- Drives a toothed belt from a small servo motor in a robot's wrist.
- Datum: the motor's mounting face, positive along its shaft.
- Shaft: 8 in diameter, 17 long, with two flats at right angles from 4 to its end. The motor's pilot stands 2.5 high.
- A mounting plate reaches to 5, with a 30 mm hole round the shaft.
- Belt: 3 mm pitch, round teeth, 6 wide, centred at 13. The other pulley has 24 teeth and the ratio is 1 to 1. That pulley has a flange on the motor's side only.
- A cover leaves a room 36 in diameter, up to 20.5.
- Up to 0.5 N m and 6,000 rpm, in both directions.
- Two per robot, 1,600 a year.

A ratio of 1 to 1 fixes 24 teeth, or 22.16 over the tips. The belt pulls with 0.5 N m / 11.46 mm = 44 N, little enough for anodised 6061, which also keeps the inertia low. The blank is turned and the grooves are milled along the axis.

The other pulley guides the belt on the motor's side, so this one has its flange, 26 across and 1 thick, on the outside. Between them the belt has a track of 6.8.

The hub is 17 across, smaller than the bottom of the grooves, so the cutter can come in over it. It starts 3 from the motor's face, clear of the pilot, and lies partly in the hole of the mounting plate.

Two M4 set screws at right angles meet the shaft's flats. They sit 7.2 from the face, beyond the plate and short of the belt. The pulley ends at 17.5, 3 under the cover.

The model, in build123d:

```python
"""Motor pulley. Z runs out along the motor's shaft, and the motor's mounting face lies at z = 45."""

import math
from dataclasses import dataclass
from build123d import *

CUT = Mode.SUBTRACT
WAYS = {"+X": (1, 0, 0), "-X": (-1, 0, 0), "+Y": (0, 1, 0), "-Y": (0, -1, 0), "+Z": (0, 0, 1), "-Z": (0, 0, -1)}


@dataclass(frozen=True)
class Cut:
    """A machined feature in a face that looks along `way` and lies at `level`; spots are in the two other coordinates."""
    name: str
    kind: str  # face, pad, rebate, slot, groove, back (faced from behind), seat, hole, ream or tap
    way: str
    level: float
    spots: list
    d: float  # of a pad: twice its corner radius; of a rebate: the width of the oval that it leaves
    depth: float  # of a face or pad: the stock above it
    cored: float = 0  # the bore that is there already
    size: tuple = ()  # of a pad; of a rebate or slot: its straight length
    sink: tuple = ()  # counterbore: diameter, depth
    place: Location = None  # of a slanted face, in which way, level and spots then count


@dataclass(frozen=True)
class Turned:
    """A round piece along Z from `start`: steps (diameter, end) outside and inside, and the chamfer of its edges."""
    start: float
    outside: list
    inside: list = ()
    edge: float = 0.4


def both(v):
    return -v, v


PITCH = {3: 0.5, 4: 0.7, 5: 0.8, 6: 1, 8: 1.25, 10: 1.5, 12: 1.75, 14: 2}
LEAD_IN = 0.5
PULLEY_TEETH = 24
PULLEY_OD, GROOVE, GROOVE_DEEP = 22.16, 2.1, 1.28  # HTD 3M, 24 teeth
PULLEY_END = 62.5
PULLEY_SCREWS = 52.2
SQUARE = ("+X", "+Y")  # a hub without a key has two set screws, each on a flat
BELT_TRACK = (54.7, 61.5)  # between the flange of one pulley and that of the other
MOTOR_PULLEY = Turned(48, [(17, BELT_TRACK[0]), (PULLEY_OD, BELT_TRACK[1]), (26, PULLEY_END)], [(8, PULLEY_END)], 0.2)
MOTOR_PULLEY_CUTS = [Cut("set screw thread", "tap", way, 8.5, [(0, PULLEY_SCREWS)], 4, 6.5) for way in SQUARE]


def point(way, level, spot):
    """The point at `level` along the axis of `way`, with `spot` as its two other coordinates."""
    p = list(spot)
    p.insert("XYZ".index(way[-1]), level)
    return Vector(*p)


def on(way, level, spot=(0, 0)):
    """A place on a face: z along `way`."""
    return Plane(point(way, level, spot), x_dir=(0, 1, 0) if way[-1] == "X" else (1, 0, 0), z_dir=WAYS[way]).location


def across(axis, level):
    """The sketch plane square to an axis, with the two other coordinates as its own."""
    return {"X": Plane.YZ.offset(level), "Y": Plane.XZ.offset(-level), "Z": Plane.XY.offset(level)}[axis]


def outline(corners):
    """A sketch through corners (u, v) or (u, v, radius)."""
    with BuildSketch() as sketch:
        with BuildLine():
            Polyline(*[c[:2] for c in corners], close=True)
        make_face()
        for u, v, radius in (c for c in corners if len(c) == 3):
            fillet(sketch.vertices().sort_by_distance((u, v, 0))[0], radius)
    return sketch.sketch


def oblong(u0, u1, v0, v1, radius=0):
    return outline([(*c, radius) if radius else c for c in ((u0, v0), (u1, v0), (u1, v1), (u0, v1))])


def panel(centre, size, radius):
    return oblong(*[middle + half for middle, side in zip(centre, size) for half in both(side / 2)], radius)


def oval(centre, pitch, wide, slant=0):
    with BuildSketch() as sketch:
        with Locations(centre):
            SlotCenterToCenter(pitch, wide, rotation=slant) if pitch else Circle(wide / 2)
    return sketch.sketch


def prism(sketch, axis, start, end, mode=Mode.ADD, taper=0, edge=0):
    """Extrudes a sketch along an axis, with draft, and with a radius round its far end."""
    way = point(axis, math.copysign(1, end - start), (0, 0))
    with BuildPart(mode=Mode.PRIVATE) as feature:
        extrude(across(axis, start) * sketch, abs(end - start), dir=way)
        if taper:
            draft([f for f in feature.faces() if abs(f.normal_at().dot(way)) < 0.5], Plane(point(axis, start, (0, 0)), z_dir=way), taper)
        if edge:
            fillet(feature.faces().sort_by(Axis((0, 0, 0), way))[-1].edges(), edge)
    add(feature.part, mode=mode)


def spun(corners):
    """The solid of revolution of corners (radius, z) about Z."""
    with BuildPart(mode=Mode.PRIVATE) as feature:
        revolve(Plane.XZ * outline(corners), Axis.Z)
    return feature.part


def revolved(corners, axis="Z", centre=(0, 0), mode=Mode.ADD):
    add(on("+" + axis, 0, centre) * spun(corners), mode=mode)


def drilling(cut):
    """Diameter and full depth of the drill that opens a hole."""
    if cut.kind == "tap":
        return cut.d - PITCH[cut.d], cut.depth + 2 * PITCH[cut.d]
    return (round(cut.d - 0.2, 1), cut.depth + 1) if cut.kind == "ream" else (cut.d, cut.depth + 0.5)


def section_of(cut):
    """Half the section of what a round cut takes away, with its face on z = 0."""
    r = cut.d / 2
    if cut.kind == "face":
        return [(cut.cored / 2, 0), (r, 0), (r, cut.depth), (cut.cored / 2, cut.depth)]
    if cut.kind in ("groove", "back"):
        return [(cut.cored / 2, 0), (r, 0), (r, -cut.depth), (cut.cored / 2, -cut.depth)]
    if cut.kind == "seat":
        return [(0, 0), (0, -cut.depth), (r, -cut.depth), (r, -LEAD_IN), (r + LEAD_IN, 0)]
    drill, deep = drilling(cut)
    wide, step = cut.sink or (cut.d, cut.depth)
    mouth = [(drill / 2, -step), (wide / 2, -step), (wide / 2, 0)] if wide > drill else [(r, 0)]
    return [(0, 0), (0, -deep - drill / 2 * math.tan(math.radians(20))), (drill / 2, -deep), *mouth]


def machine(cuts):
    """Takes faces, seats and holes off the piece that is being built."""
    for cut in cuts:
        if cut.kind == "pad":
            with BuildPart(mode=Mode.PRIVATE) as stock:
                for spot in cut.spots:
                    prism(panel(spot, cut.size, cut.d / 2), cut.way[-1], cut.level, cut.level + sum(WAYS[cut.way]) * cut.depth)
            add((cut.place or Location()) * stock.part, mode=CUT)
        elif cut.kind == "slot":
            prism(oval(*cut.spots, *cut.size, cut.d, 90), cut.way[-1], cut.level + sum(WAYS[cut.way]), cut.level - sum(WAYS[cut.way]) * cut.depth, CUT)
        elif cut.kind == "rebate":
            inner, outer = [oval(*cut.spots, *cut.size, cut.d + more) for more in (0, 20)]
            prism(outer - inner, cut.way[-1], cut.level, cut.level - sum(WAYS[cut.way]) * cut.depth, CUT)
        else:
            tool = spun(section_of(cut))
            add([(cut.place or Location()) * on(cut.way, cut.level, spot) * tool for spot in cut.spots], mode=CUT)


def contour(piece, inside=False):
    """The corners (radius, z) along the outside or the bore of a turned piece, with a chamfer on each edge."""
    steps, sign, c = (piece.inside, -1, piece.edge) if inside else (piece.outside, 1, piece.edge)
    corners, z = [], piece.start
    for k, (d, end) in enumerate(steps):
        r = d / 2
        first, last = [r > 0 and (not 0 <= n < len(steps) or sign * (d - steps[n][0]) > 0) for n in (k - 1, k + 1)]
        corners += [(r - sign * c, z), (r, z + c)] if first else [(r, z)]
        corners += [(r, end - c), (r - sign * c, end)] if last else [(r, end)]
        z = end
    return corners or [(0, piece.start), (0, piece.outside[-1][1])]


def turn(piece):
    revolved(contour(piece) + contour(piece, inside=True)[::-1])


def toothed_pulley(blank, flange, free_end):
    with BuildPart() as pulley:
        turn(blank)
        with BuildSketch(Plane.XY.offset(flange)):
            with PolarLocations(PULLEY_OD / 2 - GROOVE_DEEP + GROOVE / 2 + 1, PULLEY_TEETH):
                SlotCenterToCenter(2, GROOVE)
        extrude(amount=free_end - flange, mode=CUT)
    return pulley.part


casting = toothed_pulley(MOTOR_PULLEY, *BELT_TRACK[::-1])
cuts = MOTOR_PULLEY_CUTS

with BuildPart() as piece:
    add(casting)
    machine(cuts)

result = piece.part
```
